Background: the driven gear on the rear axle of a solar toy car, running dry and open at up to 60 °C. 50,000 a year.

- Pinion: 12 teeth, module 0.5, 20 degrees, profile shift 0.3; centres 17.15 mm. The teeth must run with the centres 0.25 mm either side.
- Ratio: 4.67 to 1.
- Axle: 2 mm, with wheel knurls of 2.1 mm at its ends. The gear slides over these to a seat of 2.2 mm, 3 mm long, with a 2.3 mm knurl.
- The seat ends at a collar, 3 mm across and 0.8 mm long, which stops the gear. The middle of the teeth lies 0.75 mm before the collar.
- Floor: 17.5 mm below the axle's centre, with ridges up to 2 mm.
- The deck's opening round the gear is 7 mm wide, centred on the teeth. The axle drifts 0.5 mm each way.
- Stall torque: 3.8 mN m. A child presses the gear on.

The ratio gives 56 teeth and a tip diameter of 29 mm, which clears the floor by 3.0 mm. The teeth are thinned by 0.2 mm and have deep roots, so that a wooden chassis can hold the centres. They are 1.5 mm wide, enough for so small a torque.

So thin a disc would wobble on the axle, so a hub of 5 mm diameter and 4.5 mm length steadies it. One end of the hub has a recess, 3.2 mm across and 1.5 mm deep, which swallows the collar. The other 3 mm is the bore that grips. The hub so stays short and centred on the teeth, with 0.75 mm to the deck's opening at full drift.

The bore is 2.15 mm. It slides freely over the 2.1 mm knurls and tightens only on the seat, after a 0.3 mm lead-in.

Acetal runs dry against the pinion and barely swells in damp air. Injection moulding forms teeth, hub and bore together, with 1 degree of draft on the hub.

The part in CadQuery (millimetres):

```python
"""Axle gear."""

from math import acos, cos, pi, radians, sin, tan
import cadquery as cq

PRESS = 0.05  # of wheels and gear on their seats, at the smallest moulded bore; the knurls still grip the largest
BORE_LEAD = 0.3
GEAR_SEAT_D = 2.2  # upset, so that the gear slides freely over the wheel's knurl and along the shank
GEAR_BORE = GEAR_SEAT_D - PRESS
COLLAR_D = 3
MODULE, PRESSURE_ANGLE, ROOT_FILLET = 0.5, 20, 0.15
DEDENDUM, GEAR_THINNING = 1.55 * MODULE, 0.2  # deep roots and thin teeth run 0.25 either side of their centres
GEAR_TEETH = 56
GEAR_W = 1.5
GEAR_HUB_D, GEAR_HUB_L = 5, 4.5
RECESS_D, RECESS_L = COLLAR_D + 0.2, 1.5  # in the hub's end at -z, for the axle's collar
DRAFT, INSIDE_FILLET = 1, 0.5


def lean(height, angle=DRAFT):
    """How far a drafted wall leans over that height."""
    return height * tan(radians(angle))


def circles(part, d):
    return part.edges("%CIRCLE").filter(lambda e: abs(2 * e.radius() - d) < 0.005)


def spur(teeth, width, shift=0, thinning=0):
    """Involute teeth, with a tooth on +x."""
    alpha = radians(PRESSURE_ANGLE)
    pitch = MODULE * teeth / 2
    base, root, tip = pitch * cos(alpha), pitch + shift * MODULE - DEDENDUM, pitch + (shift + 1) * MODULE
    start = max(base, root)

    def polar(r, angle):
        return r * cos(angle), r * sin(angle)

    def flank(r, middle, side):
        roll = acos(min(base / r, 1))
        half = (pi / 2 + 2 * shift * tan(alpha) - thinning / MODULE) / teeth + (tan(alpha) - alpha) - (tan(roll) - roll)
        return polar(r, middle + side * half)

    outline = cq.Workplane("XY", origin=(0, 0, -width / 2)).moveTo(*flank(root, 0, -1))
    for k in range(teeth):
        middle, following = 2 * pi * k / teeth, 2 * pi * (k + 1) / teeth
        if root < start:
            outline = outline.lineTo(*flank(start, middle, -1))
        outline = (
            outline
            .threePointArc(flank((start + tip) / 2, middle, -1), flank(tip, middle, -1))
            .threePointArc(polar(tip, middle), flank(tip, middle, 1))
            .threePointArc(flank((start + tip) / 2, middle, 1), flank(start, middle, 1))
        )
        if root < start:
            outline = outline.lineTo(*flank(root, middle, 1))
        outline = outline.threePointArc(polar(root, (middle + following) / 2), flank(root, following, -1))
    return (
        outline.close().extrude(width)
        .edges("|Z").filter(lambda e: e.Center().Length < root + 0.01)
        .fillet(ROOT_FILLET)
    )


hub = (
    cq.Workplane("XY", origin=(0, 0, GEAR_W / 2))
    .circle(GEAR_HUB_D / 2)
    .extrude((GEAR_HUB_L - GEAR_W) / 2, taper=DRAFT)
)
gear = spur(GEAR_TEETH, GEAR_W, thinning=GEAR_THINNING).union(hub).union(hub.mirror("XY"))
gear = circles(gear, GEAR_HUB_D).fillet(INSIDE_FILLET)

end, stop = GEAR_HUB_L / 2, RECESS_L - GEAR_HUB_L / 2
bore = (
    cq.Workplane("XZ")
    .polyline([
        (0, -end), (RECESS_D / 2 + lean(RECESS_L), -end), (RECESS_D / 2, stop),  # the collar's recess
        (GEAR_BORE / 2 + BORE_LEAD / 2, stop), (GEAR_BORE / 2, stop + BORE_LEAD), (GEAR_BORE / 2, end), (0, end),
    ])
    .close()
    .revolve(360, (0, 0), (0, 1))
)

result = gear.cut(bore)
```
